Piston for a 25 H8 bore, driven by air at 7 bar; the rod pulls with about 700 N when it is stopped. It also carries the magnet for the position switches. 5,000 a year.

Distances run rearward from the rod's shoulder. The rod has a 7.97 pilot to 4.5 and an M6 thread to 15. A washer, 22 across, fills 0 to 2.5. The ring magnet, 22 x 14 x 4, is brittle: it rides on the piston, 0.2 clear of the washer.

Bought rings: a double-acting seal 25 x 19 x 2.25 and a split acetal guide ring 25 x 22 x 4.

With the rod fully out, air enters through the bore wall between 0.25 and 3.75, from an undercut that ends at 4.9. With the rod fully in, it enters between 16.45 and 19.95, and the rear cover's 19 mm recess runs from 20.1 to 23.6. Leave 2 mm free before its floor. No air may leak along the rod.

Turned from 6061-T6 bar, the piston stays light and takes all its diameters and grooves about one axis.

The front is a 13.8 mm spigot from 2.5 to 6.7. The 4 mm magnet is bonded with epoxy to the spigot and to the face at 6.7, so the spigot takes the clamping and the magnet stays 0.2 off the washer. The seal groove, 19 mm at the bottom and 2.6 wide, begins at 7.8, behind the undercut. The guide ring's groove follows at 11.5, 22 mm at the bottom and 4.1 wide. Between them the body is 24.7 mm, so the acetal ring touches the bore and the metal does not.

From 16.7 the heel is turned down to 17 mm. That gives incoming air a way round it and lets it enter the cover's recess. It ends at 21, which leaves 2.6 mm to the floor.

The hole has an 8 mm pilot to 5 and an M6 thread to 16.6. It is blind, with 1.5 mm of metal behind the drill point, so air has no path along the thread.

CAD program (build123d, mm):

```python
"""Piston B. Its nose is the magnet's spigot."""

import math
from build123d import *

BORE = 25
LEAD_IN = 0.4  # at seats and spigots
DRILL_ANGLE = 140
SINK = 0.25  # countersink beyond the diameter of a hole or thread, a side
M6 = (6, 1, 5)
THREAD_RUN_OUT = 2  # pitches of drilled hole under a blind thread
PILOT_D = 8
PILOT_L = 4.5
TAIL_L = 15
RECESS_D = 19
PISTON_D, PISTON_L = BORE - 0.3, 21
NOSE_L = 6.7
HEEL_D = RECESS_D - 2  # lets the air in at the rear port
PISTON_LAND = 1.1
PISTON_SEAL_ID, PISTON_SEAL_GROOVE_W = 19, 2.6
WEAR_RING_ID, WEAR_GROOVE_W = 22, 4.1
PISTON_PILOT_DEPTH, PISTON_THREAD_DEPTH = PILOT_L + 0.5, TAIL_L + 1.6
HOLDER_T = 2.5
MAGNET_ID = 14
SPIGOT_D = MAGNET_ID - 0.2
SEAL_GROOVE_Z = NOSE_L + PISTON_LAND
WEAR_GROOVE_Z = SEAL_GROOVE_Z + PISTON_SEAL_GROOVE_W + PISTON_LAND
HEEL_Z = WEAR_GROOVE_Z + WEAR_GROOVE_W + PISTON_LAND


def drilled_depth(thread, depth):
    """The full-diameter depth of the tap drill under a blind thread."""
    return depth + THREAD_RUN_OUT * thread[1]


def drill_point(d):
    return d / 2 / math.tan(math.radians(DRILL_ANGLE / 2))


def hole(*steps, point=False):
    """The room of a stepped hole that runs down from z = 0, with a countersunk mouth; steps are (diameter, depth)."""
    r = steps[0][0] / 2
    outline, above = [(0, 0), (r + SINK, 0)], SINK
    for d, depth in steps:
        outline += [(d / 2, -above), (d / 2, -depth)]
        above = depth
    outline.append((0, -above - point * drill_point(steps[-1][0])))
    with BuildPart(mode=Mode.PRIVATE) as room:
        with BuildSketch(Plane.XZ):
            Polygon(*outline, align=None)
        revolve(axis=Axis.Z)
    return room.part


def groove(z, width, inner_d, outer_d):
    """The room of a ring groove about the z axis, from z upward."""
    with BuildPart(mode=Mode.PRIVATE) as room:
        with BuildSketch(Plane.XY.offset(z)):
            Circle(outer_d / 2)
            Circle(inner_d / 2, mode=Mode.SUBTRACT)
        extrude(amount=width)
    return room.part


def rim(builder, z, d):
    """The round edge of that diameter at that height."""
    return [e for e in builder.edges().filter_by(GeomType.CIRCLE) if abs(e.arc_center.Z - z) < 1e-4 and abs(2 * e.radius - d) < 1e-4]


nose_d = SPIGOT_D
nose_z = HOLDER_T

with BuildPart(mode=Mode.PRIVATE) as part:
    for d, start, end in ((nose_d, nose_z, NOSE_L), (PISTON_D, NOSE_L, HEEL_Z), (HEEL_D, HEEL_Z, PISTON_L)):
        with BuildSketch(Plane.XY.offset(start)):
            Circle(d / 2)
        extrude(amount=end - start)
    chamfer(rim(part, nose_z, nose_d) + rim(part, NOSE_L, PISTON_D) + rim(part, HEEL_Z, PISTON_D) + rim(part, PISTON_L, HEEL_D), LEAD_IN)
    add(groove(SEAL_GROOVE_Z, PISTON_SEAL_GROOVE_W, PISTON_SEAL_ID, BORE), mode=Mode.SUBTRACT)
    add(groove(WEAR_GROOVE_Z, WEAR_GROOVE_W, WEAR_RING_ID, BORE), mode=Mode.SUBTRACT)
    steps = (PILOT_D, PISTON_PILOT_DEPTH), (M6[0], PISTON_THREAD_DEPTH), (M6[2], drilled_depth(M6, PISTON_THREAD_DEPTH))
    with Locations(Plane((0, 0, nose_z), z_dir=(0, 0, -1))):
        add(hole(*[(d, depth - nose_z) for d, depth in steps], point=True), mode=Mode.SUBTRACT)

result = part.part
```
